- In a small servo, one end of the circuit board rests loose on two ledges. This part must keep it there under vibration, without screws.
- Datum: the board's upper face, under the axis of a potentiometer; +x toward the lead.
- The potentiometer's flat underside, 10 × 10, is 8.5 above the board.
- Side walls at y ±9.1. Screw ports begin at x 5.4 in both corners.
- Motor: 17 diameter, upright, axis at x −20.25.
- The lead's three wires are soldered at x 3.8, y 0 and ±2.2, and leave toward +x.
- Thin sensor wires rise between motor and potentiometer, at y above −3. They must stay free.
- The part must not wander or conduct.
- 20,000 a year.

A soft block squeezed between potentiometer and board does the job and takes up the tolerances of both. It is die cut from foam sheet, so the shape is one flat outline.

The sheet is 10 thick for the 8.5 gap. The 1.5 of squeeze, 15%, holds the board down.

The outline keeps the pad in place by itself. At 17.8 it nearly fills the width between the walls. The main block is 9.8 long and ends 0.5 short of the screw ports. On the side away from the sensor wires, an arm 7.5 long and 4.9 wide reaches almost to the motor, so the pad can't creep that way. A notch, 8 wide and 3 deep, leaves room for the lead's solder joints. The corners are rounded with R1.

The part in CadQuery (millimetres):

```python
"""Foam pad."""

import cadquery as cq

FOAM_L, FOAM_W, FOAM_T, FOAM_NOTCH_L, FOAM_NOTCH_W, FOAM_ARM_L = 9.8, 17.8, 10, 3, 8, 7.5  # no seal: 1.5 of squeeze keeps the board on its ledges


def foam_pad():
    """Between the potentiometer and the board, from wall to wall; notched for the lead, with one arm that reaches the motor."""
    arm = (
        cq.Workplane("XY", origin=(-FOAM_L / 2 - FOAM_ARM_L, -FOAM_W / 2, 0))
        .box(FOAM_ARM_L, (FOAM_W - FOAM_NOTCH_W) / 2, FOAM_T, centered=False)
    )
    notch = (
        cq.Workplane("XY", origin=(FOAM_L / 2, 0, 0))
        .rect(2 * FOAM_NOTCH_L, FOAM_NOTCH_W)
        .extrude(FOAM_T)
    )
    return (
        cq.Workplane("XY")
        .rect(FOAM_L, FOAM_W)
        .extrude(FOAM_T)
        .union(arm)
        .cut(notch)
        .edges("|Z")
        .fillet(1)
    )


result = foam_pad()
```
